This is the soft part of a vacuum gripper tool: it touches the work, seals on it and carries it. It wears, so it must pull off its metal fitting and a new one push on, without glue.

Measure up from the free sealing edge, z = 0. The fitting has a flat underside, 8 mm square, at z = 7.7. From it hangs a 3.6 mm shank down to z = 5.2, then a 4.6 mm barb that tapers to 3.2 mm at z = 3.7. A 2 mm air bore runs through it.

- Hold 4.5 N at -0.7 bar on smooth glass, sheet metal or plastic.
- Stay on the fitting under a 13.5 N pull.
- Take up 1 mm of height, or 5 degrees of lean. Metal must never touch the work.
- Seal within a flat spot 12 mm across, placed within 0.5 mm.

Sheet metal arrives oily, at 0 to 60 °C. Yearly need: 50,000.

Force comes first: 4.5 N / 0.07 N/mm² is 64 mm², a 9.05 mm circle. The lip is 10 mm across and its land starts at 9.5 mm, which leaves some room for the vacuum to draw it inward.

The hollow is 1.1 mm deep for the height error. Lean uses 10 × tan 5° = 0.9 mm of that. The skirt is about 1.8 mm deep at its root, with a convex underside, and thins to a 0.3 mm rim. A narrow waist lets it bend there.

The socket is 0.5 mm smaller than the metal: a 3.1 mm collar grips the shank, and a 4.1 mm groove takes the barb. The collar is 0.2 mm longer than the shank, so the neck is held against the fitting. A 1 mm floor with a 2 mm throat keeps rubber between metal and work.

NBR at 60 Shore A stands the oil. It is compression moulded, with side bars to free the waist. The pull-off force needs a test.

The model, in CadQuery:

```python
"""Cup."""

import cadquery as cq

REACH = 14.7  # free lip to the shoulder on top of the fitting's body, BODY_H above its flat underside
BORE_D = 2  # air passage
STROKE = 1.1  # height compensation: the skirt is pressed flat by this
BOSS_H = 0.5
SQUARE_H = 6.5
SPIGOT_D = 3.6
SPIGOT_L = 4
BARB_D = 4.6
BARB_L = 1.5
BODY_H = BOSS_H + SQUARE_H
NOSE_Z = -BODY_H - SPIGOT_L
BARB_Z = NOSE_Z + BARB_L
LIP_D = 10
RIM_H = 0.3  # a finer rim would not fill in the mould
WAIST_D = 6
WAIST_Z = 2
WAIST_R = 0.3  # blend from the neck into the skirt
SHOULDER_Z = 3.2
SHOULDER_R = 1.5
NECK_D = 7.1  # from the shoulder to the barb; as moulded, without the 0.3 that the spigot stretches it by
NECK_TOP_D = 7
NECK_EDGE_R = 0.3
SEAL_D = 9.5  # inside of the lip's land
SEAT_D = 2.6  # top of the hollow, one stroke above the lip
BELLY_R = 6.5  # the skirt's underside is convex: it meets the work edge first, and its stout root holds the loaded lip out
FLOOR_T = 1  # between the hollow and the socket
FLOOR_R = 0.5
GROOVE_R = 0.2  # behind the barb, so that the rubber doesn't tear there
GRIP = 0.5  # the socket is this much smaller than the spigot, so that it grips and seals
NIP = 0.2  # the neck is this much longer than the shank, so that the barb holds it against the square
MOUTH = 0.4  # lead-in of the socket
CUP_H = REACH - BODY_H
FLOOR_Z = STROKE + FLOOR_T


def corner(r, z):
    """A test for the round edge that lies at this radius and height."""
    return lambda e: (
        e.geomType() == "CIRCLE" and abs(e.radius() - r) < 1e-4 and abs(e.Center().z - z) < 1e-4
    )


barb = REACH + BARB_Z
groove, collar = (BARB_D - GRIP) / 2, (SPIGOT_D - GRIP) / 2

# skirt, waist and neck
cup = (
    cq.Workplane("XZ")
    .moveTo(0, CUP_H)
    .lineTo(0, 0)
    .lineTo(LIP_D / 2, 0)
    .lineTo(LIP_D / 2, RIM_H)
    .lineTo(WAIST_D / 2, WAIST_Z)
    .radiusArc((NECK_D / 2, SHOULDER_Z), -SHOULDER_R)
    .lineTo(NECK_D / 2, barb)
    .lineTo(NECK_TOP_D / 2, CUP_H)
    .close()
    .revolve(360, (0, 0, 0), (0, 1, 0))
    .edges()
    .filter(corner(NECK_TOP_D / 2, CUP_H))
    .fillet(NECK_EDGE_R)
    .edges()
    .filter(corner(WAIST_D / 2, WAIST_Z))
    .fillet(WAIST_R)
)

# hollow under the skirt
hollow = (
    cq.Workplane("XZ")
    .moveTo(0, STROKE)
    .lineTo(0, 0)
    .lineTo(SEAL_D / 2, 0)
    .radiusArc((SEAT_D / 2, STROKE), BELLY_R)
    .close()
    .revolve(360, (0, 0, 0), (0, 1, 0))
)

# socket with the barb's groove
socket = (
    cq.Workplane("XZ")
    .polyline(
        [
            (0, FLOOR_Z),
            (groove, FLOOR_Z),
            (groove, barb - NIP),
            (collar, barb - NIP),
            (collar, CUP_H - MOUTH),
            (collar + MOUTH, CUP_H),
            (0, CUP_H),
        ]
    )
    .close()
    .revolve(360, (0, 0, 0), (0, 1, 0))
    .edges()
    .filter(corner(groove, FLOOR_Z))
    .fillet(FLOOR_R)
    .edges()
    .filter(corner(groove, barb - NIP))
    .fillet(GROOVE_R)
)

throat = cq.Workplane("XY").circle(BORE_D / 2).extrude(CUP_H)

result = cup.cut(hollow).cut(socket).cut(throat)
```
